This is the shell of the robot arm's smaller joint module. Depths are from the output face.

From the front it takes:
- the output bearing and its spacer, 55 mm across, from 1.5 to 25.5
- a gear ring, 50 mm across, from 25.5 to 31.5, held by six M3 screws on a 44 mm circle
- the motor shaft's front ball bearing, 24 × 5 mm, from 32.5 to 37.5; this one goes in from behind

Also from behind come a motor stator, 50 mm across, starting at 42 with windings 4 mm longer, and a steel end plate with a 50.06 mm spigot at 55.5. The arm's link is screwed on through that plate: four M3 at (±21.4, ±18) and two 3 mm dowels on a 56 mm circle, at 125° and 305°.

The whole module slides into 62 mm bores. Peak torque is 36 N m, and friction must carry it. 800 a year.

Gear, bearings and motor only run well if they share an axis, so I turn all their seats in one aluminium shell, 54 mm long.

A 6 mm web divides it. From the front, the web stops the gear ring and takes its six M3 threads. From behind, it holds the ball bearing in a 24.02 mm pocket, 5 mm deep, with a 1 mm shoulder left. The stator is bonded in a 50.04 mm bore against its own step, which leaves room for the windings.

Outside it measures 61.88 mm. The 0.12 mm of clearance pays for paint and still lets the module slide in.

The rear wall is 5.9 mm thick, and the M3 threads run down its middle with about 1.4 mm on either side. That is thin, but four screws at 3 kN, with friction of 0.15 on a 28 mm radius, hold 50 N m against 36. The dowel holes are reamed to 2.98 mm, so the dowels stay in the housing.

The model, in build123d:

```python
"""Small housing."""

import math
from types import SimpleNamespace
from build123d import *

SIDES = (1, -1)


def polar(r, angle):
    return r * math.cos(math.radians(angle)), r * math.sin(math.radians(angle))


def ring_of(d, count, start=0):
    return [polar(d / 2, start + 360 * k / count) for k in range(count)]


def grid(a, b, about=(0, 0)):
    return [(about[0] + i * a, about[1] + j * b) for i in SIDES for j in SIDES]


SMALL_PIN = (3, 8)
TIGHT = -0.02
JOINT_SIZES = {  # a size 17 and a size 14 strain wave cup set, each with its motor and output bearing; slip: the housing's clearance in its link, before its coat
    "Large": dict(od=70, slip=0.05, bearing=64, race=42, race_bolts=57, spline=60, width=6.5, bolts=54, count=12, teeth=43.18, cup=21.4, boss=27.2, boss_bolts=19, boss_screw=(5, 10), stack=14),
    "Small": dict(od=62, slip=0.12, bearing=55, race=35, race_bolts=48, spline=50, width=6, bolts=44, count=6, teeth=35.56, cup=18.5, boss=23, boss_bolts=17, boss_screw=(4, 8), stack=8)}
RACE = 7
OUTER_RACE = (1.5, 10)
WEB = 6
WINDING = 4
STATOR_D = 50
BACK_D = 62
BRAKE_L = 7
RACE_SEAT_D = 24.02
BALL_RACE_W = 5
BOARD_GAP = 3
SPLINE_BOLT = 20
MODULE_PINS = ring_of(56, 2, 125)
MOUNT_SCREWS = grid(21.4, 18)
MOUNT_RINGS = {"Small": MOUNT_SCREWS, "Large": [*MOUNT_SCREWS, *grid(*polar(28, 70))]}
UP = (0, 0, 1)
DOWN = (0, 0, -1)
PITCH = {2: 0.4, 2.5: 0.45, 3: 0.5, 4: 0.7, 5: 0.8, 6: 1, 8: 1.25, 10: 1.5, 12: 1.75}


def outline(corners, plane=Plane.XY):
    """A face through corners (u, v) or (u, v, radius); a negative radius is a chamfer."""
    points, runs = [Vector(c[0], c[1]) for c in corners], []
    for k, corner in enumerate(corners):
        here, r = points[k], corner[2] if len(corner) > 2 else 0
        a, b = (points[k - 1] - here).normalized(), (points[(k + 1) % len(points)] - here).normalized()
        half = math.acos(max(-1, min(1, a.dot(b)))) / 2
        if r > 0:
            runs.append([here + a * (r / math.tan(half)), here + (a + b).normalized() * (r / math.sin(half) - r), here + b * (r / math.tan(half))])
        else:
            runs.append([here - a * r, here - b * r] if r else [here])
    edges = []
    for run, following in zip(runs, runs[1:] + runs[:1]):
        if len(run) > 1:
            edges.append(Edge.make_three_point_arc(*run) if len(run) == 3 else Edge.make_line(*run))
        if (following[0] - run[-1]).length > 1e-6:
            edges.append(Edge.make_line(run[-1], following[0]))
    return plane * Face(Wire(edges))


def turned(profile):
    """The body that a profile of (radius, z) corners sweeps about Z."""
    return Solid.revolve(outline(profile, Plane.XZ), 360, Axis.Z)


def plain(d, depth):
    return [(d / 2, 0), (d / 2, depth)]


def tapped(d, depth):
    """A blind thread, drilled three pitches deeper."""
    core = math.ceil((d - PITCH[d]) * 20 - 0.01) / 40
    return [*plain(d, depth), (core, depth), (core, depth + 3 * PITCH[d])]


def reamed(d, depth):
    """A blind reamed hole, drilled 1 deeper."""
    core = round(d - 0.2, 1) / 2
    return [*plain(d, depth), (core, depth), (core, depth + 1)]


def drill(points, way, profile):
    """Holes of a profile (radius, depth) from points along way, in the part being built."""
    tool = turned([(0, 0), *profile, (0, profile[-1][1])])
    add([Plane(point, z_dir=way) * tool for point in points], mode=Mode.SUBTRACT)


def level(points, z):
    return [(x, y, z) for x, y in points]


def joint(size):
    """A module's sizes, with the levels of its stack."""
    j = SimpleNamespace(**JOINT_SIZES[size])
    j.spline_z = -RACE - j.cup
    j.web_z = j.spline_z - j.width
    j.room_z = j.web_z - WEB
    j.stack_z = j.room_z - WINDING - 0.5
    j.plate_z = j.stack_z - j.stack - WINDING - 0.5
    j.back_z = j.plate_z - 2.5
    j.board_z = j.back_z - BRAKE_L - BOARD_GAP
    j.cup_wall = 0.012 * j.teeth
    j.spline_bolt_z = j.web_z - 4.5 + SPLINE_BOLT
    j.race_screws = ring_of(j.race_bolts, 6, 180 / j.count)
    return j


size = "Small"

j = joint(size)
end, barrel, back = j.back_z + 1.5, (j.od - j.slip) / 2, (BACK_D - j.slip) / 2
outside = [(barrel, j.room_z, -0.5), (back, j.room_z)] if j.od > BACK_D else []
with BuildPart() as shell:
    add(turned([(j.bearing / 2, -OUTER_RACE[0], -0.4), (barrel, -OUTER_RACE[0], -0.4), *outside, (back, end, -0.4), (STATOR_D / 2 + 0.02, end, -0.3), (STATOR_D / 2 + 0.02, j.stack_z), (STATOR_D / 2 - 1.2, j.stack_z),
                (STATOR_D / 2 - 1.2, j.room_z), (RACE_SEAT_D / 2, j.room_z, -0.4), (RACE_SEAT_D / 2, j.room_z + BALL_RACE_W), (11, j.room_z + BALL_RACE_W), (11, j.web_z), (j.spline / 2, j.web_z),
                (j.spline / 2, j.spline_z - 1, -0.4), (j.bearing / 2, j.spline_z - 1)]))
    drill(level(ring_of(j.bolts, j.count), j.web_z), DOWN, tapped(3, 5.5) if j.bolts > STATOR_D else plain(3, WEB))
    drill(level(MOUNT_RINGS[size], end), UP, tapped(3, 7))
    drill(level(MODULE_PINS, end), UP, reamed(SMALL_PIN[0] + TIGHT, 4.5))

result = shell.part
```
